The thigh joins the left leg of a walking toy to its drive. The datum is the point midway between the two hip pegs, in the shin's seam plane.
- Hip: two pegs, 3.8 mm at the root with slight draft, 4 mm to the front and rear. They point outward from a flat shelf 4.8 mm inside the seam plane and end 2.4 mm outside it.
- Shin: two shells close over the thigh, in a recess 2.4 mm thick, centred on the seam. Two 2 mm pegs pass through it, at 8.5 mm forward and 12.5 mm down, and 2 mm forward and 12 mm down.
- The robot weighs 87 g and stands on one leg at a time, its weight acting 27.4 mm to the side of the seam.
- The whole leg may lean by only 1.5 degrees, all joints together.
- A child pulls the leg off the hip to rebuild the toy; about 35 N is right.
- 200,000 a year.

Lean decides this part. A peg with 0.05 mm of play in a plate 2.4 mm thick can tilt by 1.2 degrees, nearly the whole allowance. I thicken the hip into a hub 6 mm long, from the shelf to the plate's outer face, and the same play gives 0.5 degrees.

The hub has two closed eyes, with the pegs' taper. Three crush ribs in each grip near the outer face, at about 17 N an eye, so the leg comes off with some 34 N.

Below the hub the thigh is a plain ABS plate, 2.4 mm thick, that fills the shin's recess. The shin's pegs pass through it and lock it. Standing on one leg bends it with 0.85 x 27.4 = 23 N mm. Across a width of about 15 mm that is 1.6 MPa.

The mould opens along the pegs, and the gate is at the lower edge, inside the shin.

The part in build123d (millimetres):

```python
"""Left thigh, drawn in its place on the robot: the brief's datum lies at (27.4, 0, 50). x points outward, -y forward and z up."""

from functools import cache
from math import atan2, cos, radians, tan
from build123d import *

DRAFT, SEAT_DRAFT = 1, 0.55
SLIP, GRIP = 0.05, 0.09  # a pressed peg is SLIP smaller than its socket, and GRIP larger than the circle of its crush ribs
BITE, LAND = 0.8, 0.3  # each rib bears only so long and so wide: a thumb seats or frees a peg with about 17 N
RIB_ANGLES = (80, 200, 320)
LEAD = 0.3  # lead-in chamfer
PEG = 2
CRANK_Z, THROW = 52.5, 2.5
HIP_PEGS, HIP_PEG = (-4, 4), 3.8
HIP_X = 22.6  # the thigh's hub meets the shelf of the hip pegs here
SEAM_X = 27.4
THIGH_HALF = 1.2
THIGH_PEGS = [(-8.5, 37.5), (-2, 38)]
THIGH = [(-7.5, 54.4, 0.6), (-7.6, 47.6, 2), (-11.5, 43.5, 2), (-12, 34, 2.5), (3, 34.5, 2.5), (3.5, 42.5, 3), (7.6, 47, 2), (7.5, 54.4, 0.6)]
CUT = Mode.SUBTRACT


def spot(axis, level, a, b):
    """The point (a, b) of a sketch that lies square to axis, at level."""
    return Vector(*{"x": (level, a, b), "y": (a, level, b), "z": (a, b, level)}[axis])


def sketch(axis, level, corners, inset=0):
    """An outline with rounded corners, drawn in by inset."""
    points = [Vector(*c[:2]) for c in corners]
    after = points[1:] + points[:1]
    hand = 1 if sum(p.cross(q).Z for p, q in zip(points, after)) > 0 else -1
    ways = [(q - p).normalized() for p, q in zip(points, after)]
    bends = []
    for corner, point, come, go in zip(corners, points, ways[-1:] + ways, ways):
        turn = atan2(come.cross(go).Z, come.dot(go))
        point += Vector(0, 0, hand).cross(come + go) * (inset / (1 + cos(turn)))
        if len(corner) == 2:
            bends.append([point])
            continue
        r = max(corner[2] - (inset if turn * hand > 0 else -inset), 0.2)
        leg, sag = r * tan(abs(turn) / 2), r / cos(turn / 2) - r
        bends.append([point - come * leg, point + (go - come).normalized() * sag, point + go * leg])
    bends = [[spot(axis, level, p.X, p.Y) for p in bend] for bend in bends]
    edges = []
    for bend, following in zip(bends, bends[1:] + bends[:1]):
        edges += [Edge.make_three_point_arc(*bend)] if len(bend) == 3 else []
        edges.append(Edge.make_line(bend[-1], following[0]))
    return Face(Wire(edges))


def oblong(at, width, height, r=0, slant=0):
    """A rectangle about a point, turned by slant."""
    ends = [Vector(i * width / 2, j * height / 2).rotate(Axis.Z, slant) for i, j in ((-1, -1), (1, -1), (1, 1), (-1, 1))]
    return [(at[0] + p.X, at[1] + p.Y, *([r] if r else [])) for p in ends]


def slot(at, length, width, slant=0):
    return oblong(at, length, width, 0.46 * width, slant)


def turned(at, angle):
    """A point (y, z) turned about x."""
    return tuple(Vector(*at).rotate(Axis.Z, angle))[:2]


def blend(axis, sections, mode=Mode.ADD):
    """A loft through sections (level, outline) or (level, outline, inset)."""
    loft([sketch(axis, *section) for section in sections], ruled=True, mode=mode)


def pad(axis, corners, start, end, edge=0, inset=0, draft=DRAFT, mode=Mode.ADD):
    """An extrusion that narrows by its draft from start to end, where its edge may be rounded."""
    far = inset + abs(end - start) * tan(radians(draft))
    with BuildPart(mode=Mode.PRIVATE) as feature:
        blend(axis, [(start, corners, inset), (end, corners, far)])
        if edge:
            fillet(feature.faces().sort_by(Axis((0, 0, 0), spot(axis, end - start, 0, 0)))[-1].edges(), edge)
    add(feature.part, mode=mode)


def pocket(axis, corners, start, end, edge=0, inset=0, draft=DRAFT):
    pad(axis, corners, start, end, edge, inset, draft, CUT)


def spun(axis, at, corners, mode=Mode.ADD):
    """A revolve of corners (radius, level) about a line along axis, at one place or at each of a list."""
    along, outward = spot(axis, 1, 0, 0), spot(axis, 0, 0, -1)
    with BuildPart(mode=Mode.PRIVATE) as feature:
        revolve(Plane((0, 0, 0), outward, outward.cross(along)) * sketch("z", 0, corners), Axis((0, 0, 0), along))
    add([Pos(spot(axis, 0, *place)) * feature.part for place in (at if isinstance(at, list) else [at])], mode=mode)


def socket(axis, at, d, mouth, tip, end=None, draft=0):
    """A hole that guides a peg of diameter d, with three crush ribs that grip it just short of its tip. The hole ends there too, or at end."""
    r, way, slope = (d + SLIP) / 2, 1 if tip > mouth else -1, tan(radians(draft))
    end, start = tip if end is None else end, tip - way * (LEAD + BITE)
    ramp, crest = start - way * 0.5, (d - GRIP) / 2 - abs(start - mouth) * slope
    with BuildPart(mode=Mode.PRIVATE) as ribs:
        for angle in RIB_ANGLES:
            pad(axis, oblong(turned((r, 0), angle), 1, LAND, slant=angle), ramp, end + way, draft=0)
        spun(axis, (0, 0), [(0, ramp), (r + 0.05, ramp), (crest, start), (crest, end + way), (0, end + way)], CUT)
    with BuildPart(mode=Mode.PRIVATE) as hole:
        spun(axis, (0, 0), [(0, mouth), (r + 0.2, mouth), (r, mouth + way * 0.2), (r - abs(end - mouth) * slope, end), (0, end)])
        add(ribs.part, mode=CUT)
    add([Pos(spot(axis, 0, *place)) * hole.part for place in (at if isinstance(at, list) else [at])], mode=CUT)


@cache
def make_left_thigh():
    inner, outer = SEAM_X - THIGH_HALF, SEAM_X + THIGH_HALF
    hip_z = CRANK_Z - THROW
    with BuildPart() as part:
        pad("x", THIGH, inner, outer, 0.3)
        pad("x", slot((0, hip_z), 14.6, 6.6), inner + 0.3, HIP_X)
        pad("x", oblong((0, hip_z), 3.9, 1.8), outer - 0.3, outer + 1, 0.4)
        pocket("x", oblong((0, hip_z), 1.6, 3.8, 0.6), HIP_X, inner)
        for y in HIP_PEGS:
            pocket("x", oblong((y * 0.85, hip_z + 4.9), 4.8, 3, 1), inner - 0.1, outer + 0.1, draft=0)
        socket("x", [(y, hip_z) for y in HIP_PEGS], HIP_PEG, HIP_X, outer + LEAD, draft=SEAT_DRAFT)
        socket("x", THIGH_PEGS, PEG, outer, inner - LEAD)
    return part.part


result = make_left_thigh()
```
